The rear bearing of a servo motor must slide along its seat, so that a spring can take up play. Its aluminium bracket grows more than the bearing when hot. A liner between the two is wanted.

Distances count forward from the floor of the bracket's seat.

- Seat: 28 H7, 4.8 mm deep, with a 0.4 mm chamfer at the mouth. The liner enters from the front.
- Bearing: 26 mm outside, from 1 to 9 mm. It is pushed in from the front and must slide under a force of 55 N.
- Spring: a wave washer 25.5 mm across, between floor and bearing.
- Radial load on the bearing: 120 N.
- Temperature: up to 100 °C; the liner must not come loose.

20,000 motors a year use one each.

The liner should grow like the bearing, so it is steel: C45, turned from drawn tube. The bearing's play then changes little with heat, and its ring frets no aluminium.

It is 28.06 js6 outside. At worst it is 0.032 mm tight in the H7 seat. At 100 °C the bracket takes back about 0.023 mm, so it still grips.

The bearing reaches 4.2 mm beyond the seat's mouth. The sleeve is therefore 9 mm long and carries that part on its own wall, 1.02 mm thick; at 120 N that is a light load. The same bore houses the spring.

Pressing closes the bore, so it is finished to 26.01 mm in the bracket, which gives the bearing 0.01 mm to slide. The end that enters first tapers by 0.3 mm over 0.8 mm. The front mouth has a 0.4 mm chamfer for the bearing.

CAD program (FreeCAD, mm):

```python
"""Bearing sleeve. Steel, so that the bearing's play stays small in the warm bracket and its ring frets no aluminium.
Here z counts rearward from the sleeve's front mouth; the floor of the bracket's seat is at z = 9."""

import FreeCAD as App
import Part
from FreeCAD import Vector

LEAD_IN = 0.4
REAR_BEARING = (10, 15.1, 15.7, 26, 8)
WAVE_FITTED = 1
SLEEVE_D, SLEEVE_TIGHT, SLEEVE_PLAY = 28, 0.06, 0.01  # the steel sleeve in which the rear bearing slides; it stays tight in the warm bracket
SLEEVE_L = REAR_BEARING[4] + WAVE_FITTED
SLIDING_R, SLEEVE_R = (REAR_BEARING[3] + SLEEVE_PLAY) / 2, (SLEEVE_D + SLEEVE_TIGHT) / 2
SLEEVE_INSIDE = [(SLIDING_R + LEAD_IN, 0), (SLIDING_R, LEAD_IN), (SLIDING_R, SLEEVE_L)]
SLEEVE_OUTSIDE = [(SLEEVE_R - 0.1, 0), (SLEEVE_R, 0.1), (SLEEVE_R, SLEEVE_L - 0.8), (SLEEVE_R - 0.3, SLEEVE_L)]


def half_section(points):
    """A face to revolve about z."""
    corners = [Vector(r, 0, z) for r, z in points]
    return Part.Face(Part.makePolygon(corners + corners[:1]))


# pressing closes its bore, which is therefore finished in the bracket
sleeve = half_section(SLEEVE_INSIDE + SLEEVE_OUTSIDE[::-1]).revolve(Vector(0, 0, 0), Vector(0, 0, 1), 360)

result = sleeve
Part.show(result)
```
